The barrel is the body of a 400 mm electric cylinder in a motion rig; 60 are needed a year. Datum: its rear end.

Two caps close it, 664 mm apart. Their spigots are 80.85 mm wide, with O-rings, and reach 22 mm in at the rear and 20 mm at the front. Each cap has four M10 screws on a 72 mm square, reaching up to 20 mm in. A piston slides inside on plastic guide bands, 79.7 mm outside, which run between 141 and 601 mm. It carries a magnet for two drop-in switches of the kind that fits a slot with a 5.2 mm mouth.

The ball nut's grease nipple stops at 101.5 mm, facing the underside, and must be reachable there. Air has to get in and out at both ends as the piston moves. An overrun pulls on the front cap with about 8 kN. The hall is damp.

Bore, screw corners and switch slots all match the stock profile for size 80 pneumatic cylinders. A sawn length of 6063, 90 mm square with a drawn 80 mm bore, saves boring and honing 664 mm. Hard anodising, 30 µm, gives the guide bands a surface that lasts.

Both ends are bored to 81 mm, 25 mm deep, because the drawn bore isn't true enough for the caps and their O-rings. A ramp leads the bands from there into the 80 mm bore.

Each corner has an M10 thread, 24 mm deep. At 8 kN a screw takes 2 kN.

Two M10 × 1 ports for breathers lie 43 mm from the ends, clear of the spigots and of the bands' travel. A third port in the underside at 101.5 mm faces the nipple. The wall there is only 4 mm, so whatever is screwed in must end short of the bore.

The model, in FreeCAD:

```python
"""Barrel."""

import FreeCAD as App
import Part
from FreeCAD import Vector

PITCH = {5: 0.8, 6: 1, 8: 1.25, 10: 1.5, 12: 1.75, 16: 2}
CORE = {5: 4.2, 6: 5, 8: 6.8, 10: 8.5, 12: 10.2}  # tap drills
TIE_HOLES = [(x, y) for x in (-36, 36) for y in (-36, 36)]  # ISO 15552, size 80
BARREL_L = 664
BARREL_W = 90
BARREL_CORNER = 8
BARREL_BORE = 80
BARREL_TAP = 24
FLUTE_W, FLUTE_DEEP, SLOT_AT, SLOT_MOUTH, SLOT_W, SLOT_LIP, SLOT_DEEP = 24, 1, 22, 5.2, 6.5, 1.5, 6  # the usual T-slot for cylinder switches
PORT_D = 10
PORT_IN = 43
BARREL_LEAD_IN = 1
GREASE_PORT_IN = 101.5  # faces the ball nut's nipple when the rig is parked
REGISTER_D, REGISTER_L, REGISTER_RAMP = 81, 25, 3  # bored true for the caps and their O-rings

UP, DOWN = Vector(0, 0, 1), Vector(0, 0, -1)


def tapped(size, depth, at, direction):
    """A blind thread from a point into the part, drilled three pitches deeper."""
    return [
        Part.makeCylinder(size / 2, depth, at, direction),
        Part.makeCylinder(CORE[size] / 2, depth + 3 * PITCH[size], at, direction),
    ]


def groove(deep, width, y, below=0):
    """A groove along the +x side, from its floor to past the surface or to a given depth below it."""
    top = BARREL_W / 2 - below if below else BARREL_W / 2 + 1
    floor = BARREL_W / 2 - deep
    return Part.makeBox(top - floor, width, BARREL_L, Vector(floor, y - width / 2, 0))


def barrel_profile():
    block = Part.makeBox(BARREL_W, BARREL_W, BARREL_L, Vector(-BARREL_W / 2, -BARREL_W / 2, 0))
    block = block.makeFillet(BARREL_CORNER, [e for e in block.Edges if abs(e.Length - BARREL_L) < 1e-6])
    side = [groove(FLUTE_DEEP, FLUTE_W, 0)]
    for y in (-SLOT_AT, SLOT_AT):  # T-slots for the switches
        side.append(groove(SLOT_DEEP, SLOT_MOUTH, y))
        side.append(groove(SLOT_DEEP, SLOT_W, y, SLOT_LIP))
    cuts = [s.rotated(Vector(0, 0, 0), UP, angle) for angle in (0, 90, 180, 270) for s in side]
    return block.cut([Part.makeCylinder(BARREL_BORE / 2, BARREL_L)] + cuts)


# the ramp leads the guide bands in
ramp_l = 2 * REGISTER_RAMP
register = Part.makeCylinder(REGISTER_D / 2, REGISTER_L).fuse([
    Part.makeCone(REGISTER_D / 2 + BARREL_LEAD_IN, REGISTER_D / 2, BARREL_LEAD_IN),
    Part.makeCone(REGISTER_D / 2, (BARREL_BORE - 1) / 2, ramp_l, Vector(0, 0, REGISTER_L)),
])

barrel = barrel_profile()
barrel = barrel.cut(register)
barrel = barrel.cut(register.mirror(Vector(0, 0, BARREL_L / 2), UP))

holes = []
for x, y in TIE_HOLES:
    holes += tapped(10, BARREL_TAP, Vector(x, y, BARREL_L), DOWN)
    holes += tapped(10, BARREL_TAP, Vector(x, y, 0), UP)

port_y = BARREL_W / 2 - FLUTE_DEEP
for z in (PORT_IN, BARREL_L - PORT_IN):
    holes.append(Part.makeCylinder(PORT_D / 2, BARREL_W / 4, Vector(0, port_y, z), Vector(0, -1, 0)))
holes.append(Part.makeCylinder(PORT_D / 2, BARREL_W / 4, Vector(0, -port_y, GREASE_PORT_IN), Vector(0, 1, 0)))

result = barrel.cut(holes).removeSplitter()
Part.show(result)
```
